- One of six claws that pull an HSK-A63 tool holder into a spindle. Yearly need: 1,800.
- Datum: the shaft's front face; distances run inward.
- Holder: mouth 34 across; behind it a 30° shoulder, 37 across at 18.13.
- Shaft: bore 35, widened to 38 from 36 to 46 for the ring spring and its seat; a groove 42 across from 57 to 65.3, on whose front face the claw hangs and rocks by 4.5°.
- Cone inside: a 12° land, 27 across at its large end, at 7 with a holder clamped; behind it a stem of 18. It is pulled inward with 5.2 kN.
- Guide slots 8.7 wide, from 46 inward.
- A coiled ring spring, 1.6 thick over its coils, at 41 draws the six together.
- Pull on the holder: 18 kN or more; up to 27 kN in all when freshly greased.
- Coolant mist, paste weekly, a tool change every few minutes.

With 1,800 a year and a profile curved and stepped inside and out, investment casting beats milling from bar. The 42CrMo4 casting is hardened, ground on claw, cone pad and heel, and phosphated to hold paste.

The claw is 19.6 in radius. A swing of 4.5 degrees brings its rear edge in by about 3.1 mm, so it passes the 34 mm mouth. Its rear face has the shoulder's 30 degrees, and a short 12 degree pad rides on the cone. The body is 8.5 wide for the guide slots.

The heel holds what the cone doesn't: (27 − 5.2)/6 = 3.6 kN. This acts about 6 mm outside the middle of the shank, which is some 6.6 × 8.5 there, and bends it to roughly 400 MPa. A ground relief with radii of 4 and 1 mm therefore eases the shank into the heel, against fatigue.

The ring spring lies in a raised seat, so its groove takes nothing from the shank.

The model, in build123d:

```python
"""Gripper segment. The garter spring lies in a raised seat, which leaves the shank its full section there."""

from math import radians, tan
from build123d import *

SHOULDER_R, SHOULDER_Z, SHOULDER_ANGLE = 18.5, 18.13, 30  # in the holder's shank
HEEL_R = 20
HEEL_Z = 57
CONE_SEAT_Z = 84
STEM_R = 9
GARTER_Z = 41
GARTER_SEAT = 1
SEGMENT_W = 8.5
CLAW_R, CLAW_Z, PAD_END, SHANK_R, OVERREACH = 19.6, 10, 11.5, 16.8, 0.2  # without a holder, the claws pass the place of its shoulder
CONE_R = 13.5
CONE_Z = 9
CONE_ANGLE = 12


def cone_r(z):
    return CONE_R - (z - CONE_Z) * tan(radians(CONE_ANGLE))


def claw_z(r):
    return SHOULDER_Z + OVERREACH + (SHOULDER_R - r) * tan(radians(SHOULDER_ANGLE))


HEEL_RELIEF = [(15.7, HEEL_Z - 2, -4), (16.9, HEEL_Z, -1)]  # two radii ease the shank into the heel
SEGMENT = ([(CLAW_R, CLAW_Z, 1), (CLAW_R, claw_z(CLAW_R)), (SHANK_R, claw_z(SHANK_R)), (SHANK_R, GARTER_Z - 4.5),
            (SHANK_R + GARTER_SEAT, GARTER_Z - 2.5), (SHANK_R + GARTER_SEAT, GARTER_Z + 2.5), (SHANK_R, GARTER_Z + 4.5),
            *HEEL_RELIEF, (HEEL_R, HEEL_Z), (HEEL_R, 65)],
           [(cone_r(CLAW_Z), CLAW_Z), (cone_r(PAD_END), PAD_END), (STEM_R + 0.05, HEEL_Z), (STEM_R + 0.05, 65)])


def places(holes, sink=0):
    """Each mouth of a pattern, with Z pointing out of the metal."""
    out = {"front": Rot(180, 0, 0), "rear": Rot(0, 0, 0), "rim": Rot(0, 90, 0)}[holes.way]
    return [Rot(0, 0, a) * Pos(holes.r, holes.aside, holes.z) * Rot(0, holes.lean, 0) * out * Pos(0, 0, -sink) for a in holes.angles]


def turned(section, grooves=(), patterns=None):
    """Revolves a section with its grooves, then cuts its holes."""
    points = section[0] + section[1][::-1]
    with BuildPart() as part:
        with BuildSketch(Plane.XZ) as half:
            with BuildLine():
                Polyline([p[:2] for p in points], close=True)
            make_face()
            for r, z, size in (p for p in points if len(p) == 3):
                corner = half.vertices().sort_by_distance((r, z))[0]
                chamfer(corner, size) if size > 0 else fillet(corner, -size)
            for g in grooves:
                over = 0.1 if g.mouth > g.floor else -0.1
                with Locations(((g.floor + g.mouth + over) / 2, g.z + g.width / 2)):
                    Rectangle(abs(g.mouth + over - g.floor), g.width, mode=Mode.SUBTRACT)
        revolve(axis=Axis.Z)
        drill(patterns or {})
    return part.part


def drill(patterns):
    """Cuts hole patterns in the part that is being built; blind holes end in the drill's point."""
    down = (Align.CENTER, Align.CENTER, Align.MAX)
    for holes in patterns.values():
        with BuildPart(mode=Mode.PRIVATE) as tool:
            Cylinder(holes.d / 2, holes.depth, align=down)
            with Locations((0, 0, -holes.depth)):
                Cone(0, holes.d / 2, holes.d / 2 * tan(radians(31)), align=down)
            for step in filter(None, (holes.thread, holes.bore)):
                Cylinder(step[0] / 2, step[-1], align=down)
        with Locations(*places(holes)):
            add(tool.part, mode=Mode.SUBTRACT)


section = SEGMENT

with BuildPart() as part:
    add(turned(section))
    with Locations((0, 0, GARTER_Z)):
        Torus(SHANK_R + GARTER_SEAT, GARTER_SEAT, mode=Mode.SUBTRACT)
    Box(2 * HEEL_R, SEGMENT_W, CONE_SEAT_Z, align=(Align.MIN, Align.CENTER, Align.MIN), mode=Mode.INTERSECT)

result = part.part
```
